- An upright rod beside a tensile tester's column. The moving arm pushes a stop clamped on it; the rod shifts, and a cam near its foot opens a limit switch.
- Datum: top of the machine's bed; heights up.
- Lower guides: 8.2 mm holes through the bed and, from -107 to -99 mm, in a switch frame.
- Upper guide: 9 mm hole, from 1060 to 1074 mm.
- Motion: 14 mm up and down from rest, then the rod itself must stop against the upper guide.
- Stops and cam: bore 8.1 mm, each held by an M4 screw pressing on the rod. Operators move two stops often. The upper one must not rise above 1045.5 mm.
- Two centring springs, about 1 N/mm each, act on the cam.
- Floor plate at -172 mm. Indoor use.
- 300 needed yearly.

Operators clamp and slide stops on this rod for years, with only 0.05 mm of play round it. A dent from a screw would jam them, so it is bought as hardened, ground shaft. The lathe only adds chamfers and two grooves, with CBN tools.

- **Diameter:** 8 mm. The springs resist with about 2 × 1 × 14 = 28 N. Over the 1060 mm between bed and upper guide the rod buckles at π² × 210,000 × 201 / 1060² = 370 N.
- **Length:** 1222 mm, from -122 to 1100 mm. Raised by 14 mm, its foot still fills the lower guide hole, with 0.5 mm to spare before its chamfer.
- **Grooves:** 6 mm in diameter and 0.8 mm wide, for 0.7 mm retaining clips. The clips' faces stand 14 mm below and 14 mm above the upper guide, and so end the rod's motion.
- **Second use:** the lower clip's underside is at 1045.3 mm, where it blocks the upper stop.

The model, in FreeCAD:

```python
"""Limit rod. z = 0 is its foot, 122 mm below the bed's top, and z points up.
LIMIT_LOW, LIMIT_HIGH and GUIDE_Z are heights from a level 200 mm below the bed's top."""

import FreeCAD as App
import Part
from FreeCAD import Vector

OVERRUN = 6
BUFFER_T = 8
LIMIT_D = 8
LIMIT_LOW = 78
LIMIT_HIGH = 1300
ROD_CHAMFER = 0.5
LIMIT_TRIP, BUFFER_SQUEEZE = 4, BUFFER_T / 2
LIMIT_PLAY = LIMIT_TRIP + OVERRUN + BUFFER_SQUEEZE  # the rod gives way until the buffers have stalled the drive
CLIP_GROOVE, ROD_CLIP_T = (6, 0.8), 0.7  # DIN 6799
GUIDE_Z = 1260
GUIDE_H = 14


def disc(diameter, z0, z1):
    return Part.makeCylinder(diameter / 2, z1 - z0, Vector(0, 0, z0))


def end_rims(part):
    """The largest circle at each end of a round piece."""
    rims = [e for e in part.Edges if isinstance(e.Curve, Part.Circle)]
    rims.sort(key=lambda e: (round(e.CenterOfMass.z, 4), e.Curve.Radius))
    low = [e for e in rims if abs(e.CenterOfMass.z - rims[0].CenterOfMass.z) < 0.001]
    return [low[-1], rims[-1]]


CLIP_Z = (GUIDE_Z - LIMIT_PLAY - ROD_CLIP_T, GUIDE_Z + GUIDE_H + LIMIT_PLAY)

rod = disc(LIMIT_D, 0, LIMIT_HIGH - LIMIT_LOW)
rod = rod.makeChamfer(ROD_CHAMFER, end_rims(rod))
for z in CLIP_Z:
    z0 = z - LIMIT_LOW
    z1 = z0 + CLIP_GROOVE[1]
    groove = disc(2 * LIMIT_D, z0, z1).cut(disc(CLIP_GROOVE[0], z0, z1))
    rod = rod.cut(groove)

result = rod
Part.show(result)
```
